This post holds a tracked robot's track frame out from the side of its hull. Measured outward from the hull's outer face, it enters a 16 mm hole through 6 mm of steel, behind which sit a 5 mm collar and an M12 nut; outside, it carries two 5 mm plates with 20.3 mm holes, whose near faces are at 65 and 126 mm, a 56 mm spacer tube of 20.2 mm bore between them, and a 6 mm washer and M12 nut beyond the second plate. It takes 800 N across its axis at 98 mm, shocks included, in mud and wet, and must not work loose; we need 40 a year.

800 N at 98 mm bends the joint at the hull with 78 N m. A thread should not carry that, so a 15.9 mm spigot, 5.5 mm long, takes the shear and an M12 stud behind it only clamps.

At 65 N m the stud pulls with about 27 kN (torque / 0.2 d). On a 40 mm shoulder with a 16 mm hole, the joint opens only at about 150 N m, twice the load.

That pull decides the material. The thread relief is 9.4 mm across, so it sees 27,000 / 69 = 390 MPa, and about 520 with the twist of tightening. Plain C45 bar would yield; 42CrMo4 bought quenched and tempered does not, and needs no heat treatment after turning.

The 40 mm body ends at 65 mm as a shoulder for the first plate. From there a 19.9 mm seat carries plates and spacer. It stops at 130 mm, 1 mm inside the outer plate's face, so the washer clamps the plates and not the post.

The model, in FreeCAD:

```python
"""Frame post."""

import FreeCAD as App
import Part
from FreeCAD import Vector

HULL_HALF = 180
TRACK_Y = 278
RELIEF_M12 = 9.4
RELIEF_L = 3
STUD_L = 27
POST_STUD_L = 24
FRAME_IN = 28
PLATE_T = 5
FRAME_OUT = FRAME_IN + PLATE_T
POST_D = 40
POST_SEAT = 20
SPIGOT_D = 16
SPIGOT_L = 5.5


def turned(profile):
    """Revolves corners (r, z) or (r, z, chamfer) about z."""
    spots, cut = [Vector(c[0], 0, c[1]) for c in profile], []
    for k, (corner, p) in enumerate(zip(profile, spots)):
        if len(corner) > 2:
            for q in (spots[k - 1], spots[(k + 1) % len(spots)]):
                cut.append(p + (q - p).normalize() * corner[2])
        else:
            cut.append(p)
    face = Part.Face(Part.makePolygon(cut + [cut[0]]))
    return face.revolve(Vector(0, 0, 0), Vector(0, 0, 1), 360)


HULL_GAP = TRACK_Y - HULL_HALF
STUD_THREAD, SPIGOT_R = -SPIGOT_L - RELIEF_L, SPIGOT_D / 2 - 0.04
HULL_STUD = [(0, -STUD_L), (6, -STUD_L, 1.2), (6, STUD_THREAD), (RELIEF_M12 / 2, STUD_THREAD), (RELIEF_M12 / 2, -SPIGOT_L),
             (SPIGOT_R, -SPIGOT_L, 0.5), (SPIGOT_R, 0), (POST_D / 2, 0, 0.5)]
POST_END = HULL_GAP + FRAME_OUT - 1

r = POST_SEAT / 2 - 0.03
result = turned(HULL_STUD + [(POST_D / 2, HULL_GAP - FRAME_OUT, 0.5), (r, HULL_GAP - FRAME_OUT), (r, POST_END, 1), (RELIEF_M12 / 2, POST_END),
                             (RELIEF_M12 / 2, POST_END + RELIEF_L), (6, POST_END + RELIEF_L), (6, POST_END + POST_STUD_L, 1.2), (0, POST_END + POST_STUD_L)])
Part.show(result)
```
